Two halves of a small cast gearbox need a seal that keeps lithium grease in and dust out. Water is not a concern.

- The joint is flat. Its outline, measured from the output shaft's axis, is 40 mm wide with an R20 end centred 35 mm away. The other end is a 24 mm flat at 21 mm, with chamfers that begin at 12.5 mm.
- One half has a 2 mm wall. The other has a lip that stands 2.2 mm inside the outline.
- A notch for the electric lead breaks that wall on the round end, 43° from x toward +y. It is 8 mm wide at the joint, and the lead's soft boot fills it flush with the joint face.
- Three 6.4 mm posts pass through the joint at (-11, 15.5), (-11, -15.5) and (50.5, 0), x pointing to the round end.
- The posts stop the halves with 0.4 mm between the joint faces.
- It is laid by hand before the cover goes on. 50,000 a year.

Because the posts fix the gap at 0.4 mm, thickness alone sets the squeeze. A 0.5 mm sheet is compressed by 20%, whatever the screws' torque. The exception is the lead's notch: there the ring bears on the soft boot, and its squeeze also depends on how well the boot fills the notch. NBR withstands the grease.

The gasket is one closed ring, cut from sheet in a single stroke of a milled steel die. A steel-rule die is too coarse: its rules are about 0.7 mm thick, and would have to stand 1 mm apart at the posts. It is 2.1 mm wide and covers the wall's land to within 0.05 mm of the outside. Its inner edge lies 0.05 mm outside the lip, so the lip locates it and no dowels or glue are needed.

At the posts the ring is cut back to a 6.5 mm circle, as rubber caught between post and pillar would change the gap. That leaves about 1 mm of rubber outside the two posts near the chamfers. This is the narrowest part of the seal, and the place to look first if grease weeps. The boot is the next.

The part in FreeCAD (millimetres):

```python
"""Gasket."""

import math

import FreeCAD as App
import Part
from FreeCAD import Vector

CASE_R = 20  # half the gearbox's width, and the radius of its round end
CASE_ARC = 35  # centre of its round end
FLAT = 21  # from the output shaft's axis to the flat end
FLAT_HALF = 12
CORNER = 12.5  # where the chamfers begin
WALL = 2
COVER_SCREWS = [(-11, 15.5), (-11, -15.5), (50.5, 0)]
POST_D = 6.4  # the body's tapped posts
GASKET_T = 0.5
LIP_PLAY = 0.2


def case_outline(inset=0):
    """The gearbox seen along the output shaft, whose axis is the origin."""
    slope = math.atan2(CASE_R - FLAT_HALF, FLAT - CORNER)
    r = CASE_R - inset
    flat = FLAT - inset
    corner = CORNER - inset * math.tan(slope / 2)
    flat_half = FLAT_HALF - inset * math.tan((math.pi / 2 - slope) / 2)
    sides = Part.makePolygon([
        Vector(CASE_ARC, r, 0),
        Vector(-corner, r, 0),
        Vector(-flat, flat_half, 0),
        Vector(-flat, -flat_half, 0),
        Vector(-corner, -r, 0),
        Vector(CASE_ARC, -r, 0),
    ])
    end = Part.Arc(Vector(CASE_ARC, -r, 0), Vector(CASE_ARC + r, 0, 0), Vector(CASE_ARC, r, 0))
    return Part.Face(Part.Wire(sides.Edges + [end.toShape()]))


up = Vector(0, 0, GASKET_T)
gasket = case_outline(0.05).extrude(up)
gasket = gasket.cut(case_outline(WALL + LIP_PLAY - 0.05).extrude(up))
for x, y in COVER_SCREWS:
    gasket = gasket.cut(Part.makeCylinder(POST_D / 2 + 0.05, GASKET_T, Vector(x, y, 0)))

result = gasket
Part.show(result)
```
